An underwater lamp swings on a toothed hinge that a customer clamps by hand. The hinge needs a durable thread and a centre for the arm to turn on. Measure from the toothed face of the fixed support.

- Support: glass-filled nylon moulding with a round boss, 14 mm across and 11 mm thick
- Arm: its eye lies against the toothed face, with a 7.55 mm counterbore 2.5 mm deep
- Wing knob: M5 stud that passes through the arm and ends 3.5 mm inside the support
- Clamping pull: 1,000 N, toward the arm
- To re-aim the lamp, the arm is lifted 1 mm, which clears teeth 0.6 mm high; it must stay centred meanwhile
- Salt water, frequent use
- 2,000 a year

A thread cut in nylon would wear under a knob used every day, so I put a stainless 316 insert into the support's mould. It is turned, knurled and passivated.

A 7.3 mm pilot stands 2 mm out of the toothed face and centres the arm. With the arm lifted 1 mm, 0.6 mm of the pilot's full diameter is still engaged, so the lamp turns without dropping off centre.

Inside the support the neck runs 5 mm deep and then steps up to a 9 mm head. The knob pulls this step against the nylon: 1,000 N on 21.8 mm² is 46 MPa, which glass-filled nylon bears in compression.

If the insert were smooth and round, only friction would keep it from turning in the nylon, and a thread stiff with salt would take it round with the knob. So the 9 mm head has a straight knurl of 0.8 mm pitch over its whole length, and the nylon fills its 36 flutes. It is rolled rather than cut: the steel pressed out of the flutes rises into the crests, so that the step keeps its area. The crests stand at 9.2 mm, which leaves 2.4 mm of nylon round them in the boss, but only 1.2 mm where the hollow of the support's post ends below the head.

The M5 thread starts at the pilot's end, so the stud engages over 5.5 mm. The hole is blind, with 2 mm of steel behind it, and keeps molten nylon out of the thread.

The part in FreeCAD (millimetres):

```python
"""Pivot sleeve."""

import FreeCAD as App
import Part
from FreeCAD import Vector


def turned(outside):
    """A solid round piece from an outside that runs toward +z."""
    corners = [(0, outside[0][1]), *outside, (0, outside[-1][1])]
    points = [Vector(r, 0, z) for r, z in corners]
    face = Part.Face(Part.makePolygon([*points, points[0]]))
    return face.revolve(Vector(0, 0, 0), Vector(0, 0, 1), 360)


COARSE = {2: 0.4, 2.5: 0.45, 3: 0.5, 4: 0.7, 5: 0.8, 6: 1}


def tapped(at, way, m, thread, depth):
    """The rooms of a tapped hole; a thread is plain, at its major diameter."""
    d = round(m - COARSE[m], 2)
    return [Part.makeCylinder(d / 2, depth, at, way), Part.makeCylinder(m / 2, thread, at, way)]


def knurl(r, start, end):
    """The flutes of a straight knurl, from its crests inward."""
    mouth = KNURL_DEPTH + 0.05
    points = [Vector(r - KNURL_DEPTH, 0, start), Vector(r + 0.05, -mouth, start), Vector(r + 0.05, mouth, start)]
    flute = Part.Face(Part.makePolygon([*points, points[0]])).extrude(Vector(0, 0, end - start))
    return [flute.rotated(Vector(0, 0, 0), Vector(0, 0, 1), 360 / KNURL_FLUTES * (k + 0.5)) for k in range(KNURL_FLUTES)]


PIVOT_D = 7.3
PIVOT_PILOT = 2
PIVOT_HEAD_D = 9.22  # over the knurl's crests; the head is turned to 9, and rolling raises them
KNURL_FLUTES = 36  # a pitch of 0.8
KNURL_DEPTH = 0.3
PIVOT_NECK = 5
PIVOT_END = 8.5
PIVOT_THREAD = 6.8
PIVOT_SLEEVE = [(PIVOT_D / 2 - 0.4, -PIVOT_PILOT), (PIVOT_D / 2, 0.4 - PIVOT_PILOT), (PIVOT_D / 2, PIVOT_NECK), (PIVOT_HEAD_D / 2, PIVOT_NECK), (PIVOT_HEAD_D / 2, PIVOT_END - 0.4), (PIVOT_HEAD_D / 2 - 0.4, PIVOT_END)]
PIVOT_HOLE = tapped(Vector(0, 0, -PIVOT_PILOT), Vector(0, 0, 1), 5, PIVOT_THREAD, PIVOT_THREAD + 1.7)

part = turned(PIVOT_SLEEVE)
# the seam lies in a flute, so that each crest is a single face
part = part.rotated(Vector(0, 0, 0), Vector(0, 0, 1), 360 / KNURL_FLUTES * 0.7)
part = part.cut(knurl(PIVOT_HEAD_D / 2, PIVOT_NECK - 1, PIVOT_END + 1))  # keeps the insert from turning in the nylon
for room in PIVOT_HOLE:
    part = part.cut(room)

result = part
Part.show(result)
```
